A spring balancer hangs from a robot's elbow by this eye. The eye is welded to the balancer's steel head, a flat disc 196 mm across, whose face lies 54 mm from the pin's axis. Across the pin, two breathers on the disc begin 69 mm from its centre.

Along the pin, from the eye's mid-plane: a self-aligning roller bearing, 62 mm outside, from −10 to +10; a 62 × 7 mm lip seal from −24 to −17; a cap at +25 with a 54.9 mm spigot and three M5 screws on a 68 mm circle. The shaft's shoulder side begins at −27.

The balancer always pulls, with 7.8 to 13.6 kN, varying at every stroke. Dusty hall, 800 a year.

Since the eye is welded to a steel head and pulled at every stroke, it is cast in weldable steel. The ring has a radius of 47 mm and runs out in straight flanks to a flat foot about 94 mm wide, which stays 22 mm clear of the breathers. The foot is cast 3 mm long and milled to 54 mm from the pin, so the weld starts from a true face.

One 62 mm bore from the seal's side takes both bearing and seal. It stops at +10 against a shoulder, where the bore narrows to 55 mm for the cap's spigot. The bearing is thus centred in the 50 mm width and the pull does not twist the eye. Beside the bore about 15 mm of metal remains on each side, and 13.6 kN stresses it to roughly 9 MPa.

The part in CadQuery (millimetres):

```python
"""Can eye."""

import math
import cadquery as cq

DRAFT, STOCK, LEAD_IN = 2, 3, 0.8  # castings: draft, machining stock, chamfer at the mouth of a seat
PRESS = 0.04
EYE_R = 47
EYE_HALF = 25
EYE_PCD = 68
HEAD_TOP = 54
TAPERS = {"32006": (30, 55, 17)}
BALANCER_BEARING = (30, 62, 20)
PITCH = {5: 0.8}


def tight(d):
    """The seat for a pressed ring."""
    return d - PRESS


def can_eye_skin():
    """An eye on a flat foot, which is welded to the balancer's head."""
    u, v, r = HEAD_TOP + STOCK - 6, 42, 6  # the rounded corners of the foot
    normal = math.atan2(v, u) + math.acos((EYE_R - r) / math.hypot(u, v))  # of the upper flank
    c, s = math.cos(normal), math.sin(normal)
    cm, sm = math.cos(normal / 2), math.sin(normal / 2)
    half = (
        cq.Workplane("XY")
        .moveTo(EYE_R * c, -EYE_R * s)
        .lineTo(u + r * c, -v - r * s)
        .threePointArc((u + r * cm, -v - r * sm), (u + r, -v))
        .lineTo(u + r, v)
        .threePointArc((u + r * cm, v + r * sm), (u + r * c, v + r * s))
        .lineTo(EYE_R * c, EYE_R * s)
        .threePointArc((-EYE_R, 0), (EYE_R * c, -EYE_R * s))
        .close()
        .extrude(EYE_HALF, taper=DRAFT)
        .faces(">Z")
        .edges()
        .fillet(4)
    )
    return half.union(half.mirror("XY"))


def spherical_bore():
    """The two bearing seats, each with a chamfer at its mouth."""
    top, bottom = TAPERS["32006"][1] / 2, tight(BALANCER_BEARING[1]) / 2
    return (
        cq.Workplane("XZ")
        .polyline([
            (0, -EYE_HALF - STOCK),
            (bottom + LEAD_IN, -EYE_HALF - STOCK),
            (bottom + LEAD_IN, -EYE_HALF),
            (bottom, -EYE_HALF + LEAD_IN),
            (bottom, BALANCER_BEARING[2] / 2),
            (top, BALANCER_BEARING[2] / 2),
            (top, EYE_HALF - LEAD_IN),
            (top + LEAD_IN, EYE_HALF),
            (top + LEAD_IN, EYE_HALF + STOCK),
            (0, EYE_HALF + STOCK),
        ])
        .close()
        .revolve(360, (0, 0), (0, 1))
    )


def tapped(size, thread):
    """A tapped hole down from the origin, with its drill point."""
    pitch = PITCH[size]
    r, depth = round(size - pitch, 1) / 2, thread + 2 * pitch
    return (
        cq.Workplane("XZ")
        .polyline([
            (0, -depth - 0.6 * r),
            (r, -depth),
            (r, -thread),
            (size / 2, -thread),
            (size / 2, 1),
            (0, 1),
        ])
        .close()
        .revolve(360, (0, 0), (0, 1))
        .val()
    )


skin = can_eye_skin()

# the foot is milled flat
foot_stock = cq.Workplane("YZ", origin=(HEAD_TOP, 0, 0)).circle(116 / 2).extrude(2 * STOCK)

hole = tapped(5, 11)
holes = (
    cq.Workplane("XY", origin=(0, 0, EYE_HALF))
    .polarArray(EYE_PCD / 2, 60, 360, 3)
    .eachpoint(lambda place: hole.moved(place))
)

result = skin.cut(spherical_bore()).cut(foot_stock).cut(holes)
```
